A sheet housing keeps dust off the motors and plugs behind each of a router's two heads. Design the side that faces the other head. Cables cross from one housing to the other here, yet a fitter must be able to lift a housing off without unplugging them.

Measure back from the front face of the head's back plate, and up from the deck on which the housing stands.
- Back plate: aluminium, 20 thick, 203 high. Your part lies against its edge.
- Housing wrap: a bent sheet of 1.5 mm steel that forms rear, top and upper front. Its outer faces are 311.5 back and 344.5 up. It is joined to your part for good.
- Cables and oil tubes: they cross 276 back, in a bundle up to 36 wide and no higher than 220.

The housing carries nothing but itself. 240 a year.

Lifting the housing straight up is possible only if the cables' opening runs down to the lower edge. So this is a flat sheet with a slot, not a hole: 50 mm wide, from the deck up to 233 mm, with its upper corners rounded to 20 mm. That leaves 13 mm above the highest cable, and width for a rubber trim on the edge.

The sheet is 1.5 mm DC01 like the wrap, so the two weld well, and is powder coated with it afterwards. Its 311.5 x 344.5 mm outline ends flush with the wrap's outer faces. Behind the slot only 10.5 mm of sheet remains, but the weld to the wrap's rear holds that strip.

At the front two M4 screws go into the back plate's edge, 10 mm back and 18 and 173 mm up. Both are reached from the side. Laser cutting makes outline, slot and holes in one go, with no bend.

The part in CadQuery (millimetres):

```python
"""Housing inner side. y runs back from the front face of the back plate; the deck lies at z = 297."""

import cadquery as cq

CLEARANCE = {3: 3.4, 4: 4.5, 5: 5.5, 6: 6.6, 8: 9, 10: 11}

SHEET, PLATE = 1.5, 10  # covers; caps, webs and feet
BLOCK_H = 30
RACK_W = 22
BEAM_D = 160
BEAM_H = 240
LOOM_Y = 136
HEAD_T = 20
DECK_D = 290
DECK_Z = BEAM_H + PLATE + RACK_W + 5
DECK_TOP, DECK_REAR = DECK_Z + HEAD_T, HEAD_T + DECK_D
BEAM_Y = BEAM_D / 2 + PLATE + BLOCK_H + HEAD_T
CROSSING_Z = 500
CROSSING = (50, 2 * (CROSSING_Z + 30 - DECK_TOP), 20)  # a slot up from the deck, so that a housing lifts off the cables
CROSSING_AT = (0, BEAM_Y + LOOM_Y, DECK_TOP)
HOUSING_TOP = 640
HOUSING_FIX = [(HEAD_T / 2, z) for z in (315, 470)]

width, height, radius = CROSSING
crossing = (
    cq.Workplane("YZ", origin=CROSSING_AT)
    .rect(width, height)
    .extrude(SHEET, both=True)
    .edges("|X")
    .fillet(radius)
)

side = (
    cq.Workplane("YZ")
    .moveTo(0, DECK_TOP)
    .rect(DECK_REAR + SHEET, HOUSING_TOP + SHEET - DECK_TOP, centered=False)
    .extrude(SHEET / 2, both=True)
    .edges("|X")
    .fillet(2)
    .faces(">X")
    .workplane(origin=(0, 0, 0))
    .pushPoints(HOUSING_FIX)
    .hole(CLEARANCE[4])
    .cut(crossing)
)

result = side
```
